A camera pod tilts between two arms. Each arm needs a sealed outer cover; one design for both saves stock. Lengths run back from the tilt axis, heights from the pan axis.

- Arm face: flat, 39.5 mm from the pan axis. Its front is round, radius 30.5; its edges lie 30.5 high to 38 back, ease to 31.5 at 57 and end at 103.
- M2.5 threads: (-27.4, 0), (94, 0), and at 0, 43 and 92, 27.4 up and down.
- Left arm: pulleys of radius 16.4 at 0 and 8.8 at 69.8, with a belt and a tensioner, within 18 mm of centre and 7.4 proud. Right arm: wiring, in less room.
- A 3 mm pin on the left pulley, at radius 10.5, stands 9.3 proud. It points back when the camera looks ahead. Stop it 135 degrees each way, against 95 N.
- Water at 1 bar. Stay within 55 mm of the pan axis.
- 600 a year.

One shape serves both arms because the outline is the same above and below the centre line. It is milled from 6061-T6: first the inside, from the seam, then the crown, and it is anodised.

The crown has a radius of 52 mm about the pan axis. That makes the cover 12.5 mm thick in the middle and under 2 mm at its rear edges. A room 36 mm high and 7.7 mm deep takes the belt or the wires. An O-ring groove runs round it, inside the screws.

The tilt stop is a track cut 1.9 mm deep into the room's roof. It is 3.5 mm wide for the 3 mm pin, and its ends allow for that play, so the pin stops at 135 degrees. The pin reaches in by 1.6 mm; 95 N on 3 × 1.6 mm is 20 MPa.

Screw heads sit in counterbores with 1.8 mm beneath them; the one at the nose sits in an open notch.

The model, in FreeCAD:

```python
"""Arm cover."""

from math import cos, degrees, radians, sin, sqrt
import FreeCAD as App
import Part
from FreeCAD import Vector

CLEAR = {2: 2.4, 2.5: 2.9, 3: 3.4, 4: 4.5, 5: 5.5}
FACE_W = 1.6
FACE_DEEP = 0.95
TILT_SWING = 135
ARM_OUT = 39.5
ARM_R = 30.5
ARM_ROOT_Z = 31.5
RAMP_U = 38
THROAT_U = 57
FORK_END = 103
COVER_R = 52
COVER_CHAMFER = 3.6
COVER_SEAT = 41.3
COVER_SCREW_R, COVER_CBORE, COVER_NOTCH = 27.4, 5, 6.5
COVER_SCREWS = [(-COVER_SCREW_R, 0), (94, 0)] + [(u, z) for u in (0, 43, 92) for z in (-COVER_SCREW_R, COVER_SCREW_R)]
COVER_ROOM_R, COVER_ROOM_U, COVER_ROOM_X, COVER_CORD_R = 18, 66, 47.2, 21.5
STOP_R, STOP_PIN, STOP_W, STOP_DEEP = 10.5, 3, 3.5, 1.9


def prism(curves, depth):
    """The closed outline, extruded outward along x."""
    wire = Part.Wire([curve.toShape() for curve in curves])
    return Part.Face(wire).extrude(Vector(depth, 0, 0))


def hole(d, x, y, z):
    """A bore from x out through the crown."""
    return Part.makeCylinder(d / 2, COVER_R + 1 - x, Vector(x, y, z), Vector(1, 0, 0))


def arm_outline(x):
    points = [(0, ARM_R), (RAMP_U, ARM_R), (THROAT_U, ARM_ROOT_Z), (FORK_END, ARM_ROOT_Z),
              (FORK_END, -ARM_ROOT_Z), (THROAT_U, -ARM_ROOT_Z), (RAMP_U, -ARM_R), (0, -ARM_R)]
    points = [Vector(x, y, z) for y, z in points]
    curves = [Part.LineSegment(a, b) for a, b in zip(points, points[1:])]
    curves.append(Part.Arc(points[-1], Vector(x, -ARM_R, 0), points[0]))
    return curves


def slot(radius, start, end, x, depth):
    """A slot along y, with its end centres at start and end."""
    a, b = Vector(x, start, -radius), Vector(x, end, -radius)
    c, d = Vector(x, end, radius), Vector(x, start, radius)
    return prism([
        Part.LineSegment(a, b),
        Part.Arc(b, Vector(x, end + radius, 0), c),
        Part.LineSegment(c, d),
        Part.Arc(d, Vector(x, start - radius, 0), a),
    ], depth)


def cover_slot(radius, depth):
    return slot(radius, 0, COVER_ROOM_U, ARM_OUT, depth)


part = prism(arm_outline(ARM_OUT), COVER_R - ARM_OUT + 1)
low, high = Vector(0, FORK_END, -COVER_R), Vector(0, FORK_END, COVER_R)
crown = Part.Wire([
    Part.Arc(low, Vector(COVER_R, FORK_END, 0), high).toShape(),
    Part.LineSegment(high, low).toShape(),
])
part = part.common(Part.Face(crown).extrude(Vector(0, -(FORK_END + ARM_R + 1), 0)))

# the bevel round the nose follows the crown and runs out at top and bottom
sections = []
for angle in range(-90, 91, 15):
    turn = radians(angle)
    foot = sqrt(COVER_R**2 - (ARM_R * sin(turn)) ** 2) - (COVER_CHAMFER + 0.6) * cos(turn) + 0.6
    points = [Vector(x, -r * cos(turn), r * sin(turn))
              for r, x in ((ARM_R + 1, foot - 1.2), (ARM_R + 1, foot + 6), (ARM_R - 5, foot + 6))]
    sections.append(Part.makePolygon(points + points[:1]))
part = part.cut(Part.makeLoft(sections, True))

# room for the belt or the wires, O-ring groove and the tilt stop's track
part = part.cut(cover_slot(COVER_ROOM_R, COVER_ROOM_X - ARM_OUT))
groove = cover_slot(COVER_CORD_R + FACE_W / 2, FACE_DEEP).cut(cover_slot(COVER_CORD_R - FACE_W / 2, FACE_DEEP))
part = part.cut(groove)

swing = radians(TILT_SWING - degrees((STOP_W - STOP_PIN) / 2 / STOP_R))


def on_track(r, angle):
    return Vector(COVER_ROOM_X, r * cos(angle), r * sin(angle))


inner, outer = STOP_R - STOP_W / 2, STOP_R + STOP_W / 2
tip = Vector(0, -sin(swing), cos(swing)) * (STOP_W / 2)
tail = Vector(0, -sin(swing), -cos(swing)) * (STOP_W / 2)
track = prism([
    Part.Arc(on_track(outer, -swing), on_track(outer, 0), on_track(outer, swing)),
    Part.Arc(on_track(outer, swing), on_track(STOP_R, swing) + tip, on_track(inner, swing)),
    Part.Arc(on_track(inner, swing), on_track(inner, 0), on_track(inner, -swing)),
    Part.Arc(on_track(inner, -swing), on_track(STOP_R, -swing) + tail, on_track(outer, -swing)),
], STOP_DEEP)
part = part.cut(track)

for y, z in COVER_SCREWS:
    part = part.cut(hole(CLEAR[2.5], ARM_OUT, y, z))
for y, z in COVER_SCREWS[1:]:
    part = part.cut(hole(COVER_CBORE, COVER_SEAT, y, z))
part = part.cut(slot(COVER_NOTCH / 2, -COVER_SCREW_R - COVER_NOTCH, -COVER_SCREW_R, COVER_SEAT, COVER_R))

result = part.removeSplitter()
Part.show(result)
```
